An encoder and the small connector box beside it both stand on the flat back of a motor, 0.8 mm above it, and oil and coolant splash the joint. From the encoder's axis, its eight-sided foot is 85 mm across, with a metal land inside to 38.8 mm radius that sets the gap. The box covers x 62 to 128.5 and y 11.5 to 37.5 mm, with a toe back to the foot between y 1.5 and 26. Cables run to the encoder in a channel in the motor's back, 8 mm wide and 4.2 mm deep, which passes under the foot and the toe and ends under the box. One of them rises into the box between x 66 and 101. A 14.3 mm receptacle is wired through the joint at (115.5, 24.5), with four M3 screws 18.3 mm apart, and one M3 holds the toe at (56, 6). 3,000 motors a year.

Two gaskets would meet end to end between encoder and box, just where the cable crosses, and that butt joint would leak. So one piece seals both. Across the channel it has no metal beneath to press on, so silicone must fill the channel there, round the cables and level with the back. Nitrile stands the oil, and a steel-rule die cuts this outline from sheet cheaply.

The sheet is 1 mm thick, so the 0.8 mm gap squeezes it by 20%. Only the encoder has a land to hold that gap. Under the box nothing but the rubber stops the five M3 screws, and at full torque they can squeeze it well past 20%. So find on a trial joint the torque that leaves 0.8 mm there, and secure these screws with thread locker. Round the encoder the hole has a radius of 39.1 mm, 0.3 mm clear of the land, so the metal doesn't come down on the sheet as laid. The squeeze then spreads the rubber by about 0.4 mm a side at the flats, and by more at the corners, so it ends up against the land. Check on the first joints that none is nipped under the metal. The outer edge stays 0.3 mm inside the foot, which leaves 3.1 mm of rubber at the flats, the narrowest part of that ring.

Under the box a 36 x 19 mm window lets the cable up, with 3.5 mm of rubber along its sides. A 15.5 mm hole keeps clear of the receptacle's pins, and 3.4 mm holes the five screws.

The model, in OpenSCAD:

```openscad
// Base gasket. Round the encoder's land and under the signal box. Silicone fills the channel round the cables where it crosses; it is not drawn

$fn = 192;
eps = 0.01;

function turned(point, angle) = [
    point.x * cos(angle) - point.y * sin(angle),
    point.x * sin(angle) + point.y * cos(angle)
];

function square_of(pitch, at = [0, 0]) =
    [for (d = [[1, 1], [-1, 1], [-1, -1], [1, -1]]) at + d * pitch / 2];

CLEAR_M3 = 3.4;
GASKET_T = 1;
SIGNAL_SHELL = [23.8, 18.3, 1.6, 15, 11, 14.3, 8.3];  // the receptacle, MIL-DTL-26482 size 10; the second figure is the pitch of its screws
SIGNAL_AT = [115.5, 24.5];
SIGNAL_W = 26;
SIGNAL_START = 62;
SIGNAL_END = 128.5;
SIGNAL_BORE = 15.5;
SIGNAL_SCREWS = square_of(SIGNAL_SHELL[1], SIGNAL_AT);
TOE_Y = [1.5, 26];
TOE_SCREW = [56, 6];
WAIST = 39.5;
WAIST_FLAT = 23;
BASE_GROW = 3;
ENCODER_LAND_R = 38.8;  // seats metal on metal inside the gasket, and limits its squeeze

module pad(x0, x1, y0, y1, radius) {
    translate([x0 + radius, y0 + radius])
        offset(r = radius)
            square([x1 - x0 - 2 * radius, y1 - y0 - 2 * radius]);
}

// The encoder's section, grown from its waist.
module octagon(grow, radius = 1.5) {
    half = WAIST + grow;
    flat = WAIST_FLAT + grow * tan(22.5);
    offset(r = radius)
        offset(delta = -radius)
            polygon([for (k = [0:3], side = [-1, 1]) turned([half, side * flat], 90 * k)]);
}

module signal_outline() {
    pad(SIGNAL_START, SIGNAL_END, SIGNAL_AT.y - SIGNAL_W / 2, SIGNAL_AT.y + SIGNAL_W / 2, 3);
}

module gasket() {
    linear_extrude(GASKET_T)
        difference() {
            union() {
                octagon(BASE_GROW - 0.3);
                pad(35, SIGNAL_START + 8, TOE_Y[0], TOE_Y[1], 2);
                signal_outline();
            }
            circle(ENCODER_LAND_R + 0.3);
            pad(SIGNAL_START + 3.5, SIGNAL_AT.x - 14, SIGNAL_AT.y - 9.5, SIGNAL_AT.y + 9.5, 3);
            translate(SIGNAL_AT)
                circle(SIGNAL_BORE / 2);
            for (at = concat(SIGNAL_SCREWS, [TOE_SCREW]))
                translate(at)
                    circle(CLEAR_M3 / 2);
        }
}

gasket();
```
